Between the floor of our gantry's housing and the 40 x 40 mm rim along the top of its rear side, the rim needs slim uprights. It carries three lift-off doors of about 11 kg each, and fitters lean on it; allow 500 N on any one upright.

The clear height from floor plate to rim is 577 mm. Seen from the rim's rear face, where the doors lie, the space is free for 68 mm forward; then the laser source begins. The uprights are welded in at both ends, and the whole frame is painted afterwards. It is accelerated at 5 m/s² along the machine all day. Ten go into each gantry, 100 a year.

The load is small. For a 20 x 20 x 2 hollow section, 577 mm long, Euler's sum gives π² x 210,000 x 6,930 / 577² = 43 kN, but its 134 mm² yield at 134 x 235 = 31 kN. The buckling curve for cold-formed sections leaves about 20 kN, against 0.5 kN. Leaning from the side is harder on it: 500 N half-way up, with the ends taken as hinged, gives 500 x 577 / 4 / 693 = 104 N/mm² in the full section. The 4 mm vent hole lies at that same height and, on the side that is stretched, leaves 590 of the 693 mm³: 500 x 577 / 4 / 590 = 122 N/mm², against 235. Strength would allow less, but a 2 mm wall is easy to weld without burning through. At 20 mm deep the upright takes less than a third of the space before the source.

S235 section is sawn square to length and needs no other shaping. Welding closes both ends, so a 4 mm hole half-way up one side lets the hot air escape; otherwise it would blow through the last weld.

The model, in CadQuery:

```python
"""Cover stud: the upright stands along z, with the origin half-way up."""

import cadquery as cq

T30 = 3.04
COVER_TOP = 770
BEAM = (250, 150, 12)
DECK_TOP = BEAM[1] + T30
FRAME = (40, 40, 3)
STUD = (20, 20, 2)
POST_H = COVER_TOP - FRAME[1] - DECK_TOP


def hollow(section, length):
    """A cold-formed hollow section, EN 10219."""
    w, h, wall = section
    bore = cq.Workplane("XY").box(w - 2 * wall, h - 2 * wall, length).edges("|Z").fillet(wall)
    return cq.Workplane("XY").box(w, h, length).edges("|Z").fillet(2 * wall).cut(bore)


section = STUD
length = POST_H

hole = cq.Workplane("XZ", origin=(0, -section[1] / 2, 0)).circle(4 / 2).extrude(-section[2])
tube = hollow(section, length).cut(hole)

result = tube
```
